Close this gear case, please. It drives one wheel of a floor robot and swings with it; two per robot, 300,000 a year.

Datum: the motor's axis at its mounting face, x along the gear train, z into the case. The open rim lies at z 17.7. It is a slot shape 34.8 wide with round ends, from x −14 to 71.4. Pilots for 2.2 mm screws are at (−10, ±12.5) and (72.3, 0). The robot's two cases mirror each other in y, and one lid must fit both. A lift cam bears on the upper long side of each arm from z 15 to 21, so stay flush with the case there.

Two loose steel pins, 2.5 × 18, stand in the case at x 18 and 36 and start at z 0.7. Your part holds their other ends. The gears on them reach z 17.1 and 12.2. The first one's wheel is 29.6 mm across and fills z 13.1 to 17.1, so its teeth pass close to the second pin. The motor's pinion and shaft end at z 17.3. The output gear at x 54 reaches z 7.8 with its hub, a flat ring from 2.8 to 5 mm from its axis.

Leave each gear 0.1 to 0.2 mm of end clearance on your side. At peak torque the gears push the second pin sideways with about 50 N. Greased inside, dusty outside.

The lid has to keep dust out, hold two pins square and stop three gears from wandering. It is a flat PC-ABS moulding, stiffer and tougher than plain ABS. The plate is 2 mm thick.

At each pin a 5.4 mm post reaches inward and ends 0.15 mm above its gear. For the second pin that makes the post over 5 mm long, so the more heavily loaded pin is gripped deep in the case. This post clears the teeth of the first gear's wheel by just under 0.5 mm, so it can't be made much thicker. A narrow pad at x 57.9 reaches down to z 8, which leaves the output gear 0.2 mm of clearance.

The pins sit in blind holes of 2.55 mm. The holes end at z 19, 0.3 mm beyond the pins, so the lid closes on its rim and not on steel. Low bosses on the outside keep 1.2 mm of plastic over each hole.

Three clearance holes of 2.5 mm meet the case's screws, in lugs that stand out from the outline. The long sides are straight and flush with the case, so the lift cam can bear on the lid's edge, and the lid is symmetrical, so it fits either arm.

The part in OpenSCAD (millimetres):

```openscad
// Wheel lid.

$fn = 96;
eps = 0.01;

DRAFT = 0.5;
CLEAR = 2.5;  // for thread-forming screws of 2.2
BOSS = 4.8;
MODULE = 0.6;
PINION = 12;
GEAR = 48;
STAGE = MODULE * (PINION + GEAR) / 2;
CASE_WALL = 2;
CLUSTER_Z = [2.7, 7.6];
DEEP = 17.7;
PIN_FOOT = 0.7;
PIN_PLAY = 0.3;
WHEEL_PIN = 18;
ARM_R = 17.4;
WHEEL_LUGS = [[-10, 12.5], [-10, -12.5], [3 * STAGE + 18.3, 0]];
WHEEL_PINS = [[STAGE, CLUSTER_Z[1]], [2 * STAGE, CLUSTER_Z[0]]];


module discs(d, centres) {
    for (c = centres) translate(c) circle(d = d);
}

// A round post drawn from level a down to level b, narrowing by DRAFT.
module post(d, a, b) {
    translate([0, 0, b])
        cylinder(h = a - b, d1 = d - 2 * (a - b) * tan(DRAFT), d2 = d);
}

module arm_outline() {
    hull() {
        translate([ARM_R - 14, 0]) circle(ARM_R, $fn = 192);
        translate([3 * STAGE, 0]) circle(ARM_R, $fn = 192);
    }
}

// The pins lie in blind holes of case and lid, which shut them in.
module case_lid(lugs, depth, pins, length) {
    end = PIN_FOOT + length + PIN_PLAY;
    difference() {
        union() {
            translate([0, 0, depth]) linear_extrude(CASE_WALL) {
                arm_outline();
                discs(BOSS, lugs);
            }
            for (pin = pins) translate([pin[0], 0, 0]) {
                post(5.4, depth + 1, pin[1] + 9.65);
                translate([0, 0, depth + 1]) cylinder(h = end + 0.2 - depth, d = 5.4);
            }
            // takes the output gear's thrust
            translate([pins[len(pins) - 1][0] + STAGE + 3.9, 0, 0]) hull()
                for (y = [-2, 2]) translate([0, y, 0])
                    post(2, depth + 1, CASE_WALL + 6);
        }
        for (pin = pins) translate([pin[0], 0, 0]) cylinder(h = end, d = 2.55);
        translate([0, 0, depth - eps])
            linear_extrude(CASE_WALL + 2 * eps) discs(CLEAR, lugs);
    }
}

case_lid(WHEEL_LUGS, DEEP, WHEEL_PINS, WHEEL_PIN);
```
